Two identical pipes join an immersed pump to the hoses at the back of a chiller; one carries 0.3 bar of pressure, the other 0.2 bar of suction. I need 4,000 a year.

Take the top face of the bath's cover as zero. The cover is 1.5 mm stainless steel with a 12.2 mm hole for the pipe, and the joint there must be tight. Straight below, the pump has a plastic socket, 12.1 mm wide at its floor and 12.4 mm at its mouth. The mouth is 102.5 mm down and the floor 110.5 mm, with a 10 mm passage beneath.

Above the cover the liquid leaves level toward the rear, 26.5 mm up. A stainless hose nipple, 12 mm outside, 10 mm bore and 12 mm long, continues the pipe; its tip stands 89 mm behind the vertical axis. Pushing the hose on takes about 60 N. The motor's back is 15 mm in front of that axis, and 4 mm of foam must fit round the pipe. Liquid is at -15 to 30 °C.

One bent tube does this without a joint between pump and nipple. I use 12 x 1 mm stainless tube: its 10 mm bore matches the passage and the nipple, and it welds to the cover and the nipple.

The vertical leg is 136 mm to the corner and the level one 77 mm, with one 90 degree bend of 24 mm radius, twice the diameter. The bend starts 2.5 mm above the cover, so the weld is on straight tube. Behind it 53 mm stays straight for the hose end.

The lower end reaches 7 mm into the 8 mm socket and stops 1 mm above its floor, so the pipe doesn't push on the pump. What leaks past the loose fit stays in the bath.

Pushing the hose on bends the pipe at the cover: 60 N x 26.5 mm / 88 mm³ = 18 MPa, which is little for this steel. With foam on, 5 mm remains to the motor.

CAD program (CadQuery, mm):

```python
"""Pump pipe, drawn midway between its two places in the chiller, which are at X = -18 and X = 18: the cover's top face is at Z = 403.5, the vertical axis at X = 0, Y = 256, and the rear is toward +Y."""

import cadquery as cq

PORT_Z = 430
PUMP_Y, PUMP_Z, PUMP_WALL = 220, 268, 2
VOLUTE_H = 13
PLENUM_H = 10
PIPE_Y = 36
PIPE_D = 12
DIVIDER_Z = PUMP_Z + VOLUTE_H
PLENUM_Z = DIVIDER_Z + PUMP_WALL
PUMP_PIPE = ([(0, PUMP_Y + PIPE_Y, PLENUM_Z + PLENUM_H + 1), (0, PUMP_Y + PIPE_Y, PORT_Z), (0, 333, PORT_Z)], PIPE_D, 1, 24)


def bent_tube(corners, d, wall, radius):
    """Tube that rises along Z, then bends to run along +Y."""
    start, bend, end = corners
    path = (
        cq.Workplane("YZ", origin=(start[0], 0, 0))
        .moveTo(start[1], start[2])
        .lineTo(bend[1], bend[2] - radius)
        .tangentArcPoint((bend[1] + radius, bend[2]), relative=False)
        .lineTo(end[1], end[2])
    )
    return (
        cq.Workplane("XY", origin=start)
        .circle(d / 2)
        .circle(d / 2 - wall)
        .sweep(path)
    )


result = bent_tube(*PUMP_PIPE)
```
